In a prosthetic little finger, one link makes the fingertip curl as the knuckle bends from 0 to 90°.

Datum: knuckle axis along Y, X to the fingertip, Z to the back, finger straight.
- Fixed pivot: 2.8 mm pin at X 4.85, Z 2.8, free from Y 3.65 to 5.2. The finger's cheek passes at Y 5.4, and the 11 mm cap set in it, round the knuckle axis, at Y 5.3.
- Fingertip's pivot: 2 mm pin at X 36.34, Z -3.98, in a slit only 2.1 mm wide about Y 0. The middle joint, a 2 mm pin that crosses the link's plane, is at X 33, Z 0.
- The knuckle's hub, 6 mm across, reaches out to Y 5.3.
- Under the link, round the knuckle axis, lie the gear housing, 19 mm across and out to Y 3.45, and its lid, 17.4 mm across and out to Y 3.65.
- A 4.4 mm return spring runs about Y 0 from X 14.5, Z 3.95 to the fingertip's hook at X 29.15, Z 2.7, and comes close to the link in a fist.
- Pull: 215 N in a grip, 690 N in an overload.
- A knock must be able to fold the tip further by 3 mm at its pin; the spring brings it back.

Make 200 a year, safe from sweat.

The two pins lie 32.2 mm apart, and their working planes 4.45 mm. A flat strip with one joggle joins them, so I cut it by laser from hard 301 strip and bend it on the brake.

Strip of 1.5 mm fits both the short fixed pin and the 2.1 mm slit. The joggle runs over 10.5 mm of length, with inside bends of 6 mm radius, which suits hard strip. It is the weakest place: an estimated 755 MPa in an overload, against a yield of 965.

The far hole is a slot with 3.2 mm of travel. The pin rests at its end under pull, and slides back when the tip is knocked. About 1 mm of steel stands on each side of the holes: 690 / (2 x 1 x 1.5) = 230 MPa from the pull alone. At the slot's inner end the pull runs 0.42 mm beside the strip's middle and bends it too: 690 x 0.42 / (2 x 1 x 1.5² / 6) = 386 MPa more. That makes 616 MPa.

A curved notch of 3.2 mm radius, swept about the fixed pin, lets the hub pass in a fist. A shallow waist clears the spring.

With the finger straight, a plain back edge would pass the middle joint's pin by only 3.19 - 2.14 - 1 = 0.05 mm. The pull takes up 0.1 mm of play along the link, which would close that gap, and the edge would rub on the pin. So the edge has a round hollow there, 0.25 mm deep and 1.5 mm wide, 4.1 mm short of the far pin. It leaves 3.19 - 1.9 - 1 = 0.29 mm, and about 0.2 mm under pull.

The hollow lies beside the slot's inner end and leaves 0.97 mm of steel between them. The pull runs 0.49 mm beside the strip's middle there. Taking both sides as that narrow, 690 / (2 x 0.97 x 1.5) = 237 MPa and 690 x 0.49 / (2 x 0.97 x 1.5² / 6) = 465 MPa make 702 MPa, still less than in the joggle.

The part in CadQuery (millimetres):

```python
"""Rod short.

Origin on the fixed pin's axis, at the brief's Y 3.7. X runs to the fingertip's pin, Y toward the palm, Z along the brief's Y.
"""

import math
import cadquery as cq
from cadquery.selectors import NearestToPointSelector

SHORT = 33
KNUCKLE_TRAVEL = 90
BASE_PIN_D = 2.8
BASE_EYE_R = 2.45
PIN_PLAY = 0.1
ROD_PIN_D = 2
ROD_BASE, ROD_CRANK = (5.6, 30), (5.2, -50)  # radius and angle of the rod's pins about knuckle and middle joint
ROD_T, ROD_EYE_R, ROD_SLOT, ROD_Y, ROD_FLATS, ROD_BEND_R, ROD_NOTCH_R = 1.5, 2.1, 3, 3.7, (13.2, 8.5), 6, 3.2
ROD_JOGGLE, ROD_WAIST = ROD_Y + ROD_T / 2, (12.3, 1.05, 16)  # the waist passes the spring in a fist: place from the rod's end, edge, radius
ROD_HOLLOW = (4.1, 3.2, 1.3)  # passes the middle joint's pin when the finger is straight: centre from the rod's end and from its middle line, radius


def polar(radius, angle):
    return radius * math.cos(math.radians(angle)), radius * math.sin(math.radians(angle))


def rod_length(length):
    (bx, bz), (cx, cz) = polar(*ROD_BASE), polar(*ROD_CRANK)
    return round(math.hypot(length + cx - bx, cz - bz), 1)


def linkage(length, bend):
    """The middle joint's angle, and the rod's slope against the inner segment, when the knuckle is bent that far."""
    bx, bz = polar(ROD_BASE[0], ROD_BASE[1] + bend)
    span, crank = math.hypot(bx - length, bz), ROD_CRANK[0]
    angle = math.degrees(math.atan2(bz, bx - length) + math.acos((span ** 2 + crank ** 2 - rod_length(length) ** 2) / (2 * span * crank))) - 360
    cx, cz = polar(crank, angle)
    return ROD_CRANK[1] - angle, math.degrees(math.atan2(bz - cz, length + cx - bx))


def rod_notch(length):
    """The angle at which the knuckle's axis lies, seen from the rod's eye, in a fist."""
    return 180 - ROD_BASE[1] - KNUCKLE_TRAVEL - linkage(length, KNUCKLE_TRAVEL)[1]


def notch_outline(length):
    start, radius = rod_notch(length), ROD_BASE[0]
    inner, outer, middle = radius - ROD_NOTCH_R, radius + ROD_NOTCH_R, (start + 90) / 2
    (cx, cy), (dx, dy) = polar(radius, start), polar(ROD_NOTCH_R, start - 90)
    return (
        cq.Workplane("XY")
        .moveTo(*polar(outer, start))
        .threePointArc(polar(outer, middle), (0, outer))
        .threePointArc((-ROD_NOTCH_R, radius), (0, inner))
        .threePointArc(polar(inner, middle), polar(inner, start))
        .threePointArc((cx + dx, cy + dy), polar(outer, start))
        .close()
        .val()
    )


def rod_outline(length):
    end = rod_length(length)
    return (
        cq.Sketch()
        .polygon([(0, -BASE_EYE_R), (end, -ROD_EYE_R), (end, ROD_EYE_R), (0, BASE_EYE_R), (0, -BASE_EYE_R)])
        .circle(BASE_EYE_R)
        .push([(end, 0)])
        .circle(ROD_EYE_R)
        .reset()
        .face(notch_outline(length), mode="s")  # the hub passes here
        .push([(end - ROD_WAIST[0], -ROD_WAIST[1] - ROD_WAIST[2])])
        .circle(ROD_WAIST[2], mode="s")
        .reset()
        .push([(end - ROD_HOLLOW[0], -ROD_HOLLOW[1])])
        .circle(ROD_HOLLOW[2], mode="s")
        .reset()
    )


length = SHORT

end = rod_length(length)

# the joggled strip, seen from the side
bend_1, bend_2 = ROD_FLATS[0], end - ROD_FLATS[1]
miter = ROD_T / 2 * math.tan(math.atan2(ROD_JOGGLE, bend_2 - bend_1) / 2)
low_1, low_2 = (bend_1 - miter, 0), (bend_2 - miter, -ROD_JOGGLE)
high_1, high_2 = (bend_1 + miter, ROD_T), (bend_2 + miter, ROD_T - ROD_JOGGLE)


def bend_edge(point):
    return NearestToPointSelector((point[0], 0, point[1]))


link = (
    cq.Workplane("XZ")
    .polyline([
        (-3, 0), low_1, low_2, (end + 3, -ROD_JOGGLE),
        (end + 3, ROD_T - ROD_JOGGLE), high_2, high_1, (-3, ROD_T),
    ])
    .close()
    .extrude(2 * BASE_EYE_R, both=True)
    .edges(bend_edge(low_1) + bend_edge(high_2))
    .fillet(ROD_BEND_R)
    .edges(bend_edge(high_1) + bend_edge(low_2))
    .fillet(ROD_BEND_R + ROD_T)
)

link = link.intersect(
    cq.Workplane("XY").placeSketch(rod_outline(length)).extrude(2 * ROD_JOGGLE, both=True)
)

pin_holes = (
    cq.Workplane("XY")
    .circle((BASE_PIN_D + PIN_PLAY) / 2)
    .moveTo(end - ROD_SLOT / 2 - PIN_PLAY / 2, 0)  # the slot lets a knock fold the fingertip
    .slot2D(ROD_SLOT + ROD_PIN_D + 2 * PIN_PLAY, ROD_PIN_D + 2 * PIN_PLAY)
    .extrude(2 * ROD_JOGGLE, both=True)
)

result = link.cut(pin_holes)
```
